First gear of a four-stage reduction, fixed on the shaft of a small DC motor that runs at 11,000 rpm. It must halve the speed at its mesh.

Distances are from the motor's front face.
- Motor shaft: 2 mm, knurled to 2.04 mm from 2.6 mm to its tip at 6.2 mm.
- The motor's boss ends at 2.0 mm. Round the shaft is an 8 mm hole that reaches to 3.5 mm.
- The driven steel wheel has 24 teeth, module 0.5, 20°, profile shift -0.35. It lies between 3.8 and 6.2 mm, on a centre 9 mm away.
- Another wheel sweeps across the shaft's end from 6.7 mm.

Peak motor torque is 22 mN m in both directions, with constant reversals. The gearbox is greased for life. Make 6,000 a year.

Half of 24 teeth is 12, and 12 unshifted teeth at 20° would be undercut. They need a shift of at least 0.30. I take +0.35, which cancels the wheel's -0.35 and keeps the centres at exactly 9 mm.

The load is small: 22 mN m at a 3 mm radius is 7.3 N. On the wheel's 2.4 mm face, with a form factor of about 0.3, that bends the teeth at some 20 MPa. Free-cutting brass is enough, and it runs well against steel.

The mesh uses 2.4 mm, but I make the pinion 3.6 mm long for more grip on the knurl. It then spans 2.6 to 6.2 mm: 0.6 mm off the motor's boss and 0.5 mm below the passing wheel. At 7.35 mm over the teeth it enters the 8 mm hole freely.

The teeth run straight through, so blanks are turned and reamed from bar, then hobbed. A 0.3 mm chamfer in the bore starts the press fit.

The part in FreeCAD (millimetres):

```python
"""Pinion. z = 0 is its end towards the motor, 2.6 mm from the motor's front face; z runs towards the shaft's tip."""

from math import acos, cos, degrees, pi, radians, sin, tan
import FreeCAD as App
import Part
from FreeCAD import Vector


def polar(radius, angle):
    return Vector(radius * cos(radians(angle)), radius * sin(radians(angle)), 0)


LEAD_IN = 0.3
MODULE, PRESSURE_ANGLE, SHIFT, BACKLASH = 0.5, 20, 0.35, 0.02
PINION_TEETH = 12
PINION_L = 3.6
MOTOR_SHAFT_D = 2


def gear_outline(teeth, shift):
    """Involute teeth, one of them centred on +x."""
    involute = lambda angle: tan(angle) - angle
    pressure, pitch = radians(PRESSURE_ANGLE), MODULE * teeth / 2
    base, tip, root = pitch * cos(pressure), pitch + MODULE * (1 + shift), pitch - MODULE * (1.25 - shift)
    half = (pi / 2 + 2 * shift * tan(pressure) - BACKLASH / MODULE) / teeth + involute(pressure)
    flank = [(r, degrees(half - involute(acos(base / r)))) for r in (base + (tip - base) * (k / 4) ** 1.5 for k in range(5))]
    step, foot = 360 / teeth, flank[0][1]
    tooth = []
    for side in (-1, 1):
        tooth.append(Part.LineSegment(polar(root, side * foot), polar(base, side * foot)).toShape())
        curve = Part.BSplineCurve()
        curve.interpolate([polar(r, side * angle) for r, angle in flank])
        tooth.append(curve.toShape())
    tooth.append(Part.Arc(*[polar(tip, side * flank[-1][1]) for side in (-1, 0, 1)]).toShape())
    tooth.append(Part.Arc(polar(root, foot), polar(root, step / 2), polar(root, step - foot)).toShape())
    edges = [edge.rotated(Vector(0, 0, 0), Vector(0, 0, 1), k * step) for k in range(teeth) for edge in tooth]
    return Part.Face(Part.Wire(Part.sortEdges(edges)[0]))


pinion = gear_outline(PINION_TEETH, SHIFT).extrude(Vector(0, 0, PINION_L))
pinion = pinion.cut(Part.makeCylinder(MOTOR_SHAFT_D / 2, PINION_L))
pinion = pinion.cut(Part.makeCone(MOTOR_SHAFT_D / 2 + LEAD_IN, MOTOR_SHAFT_D / 2, LEAD_IN))

result = pinion
Part.show(result)
```
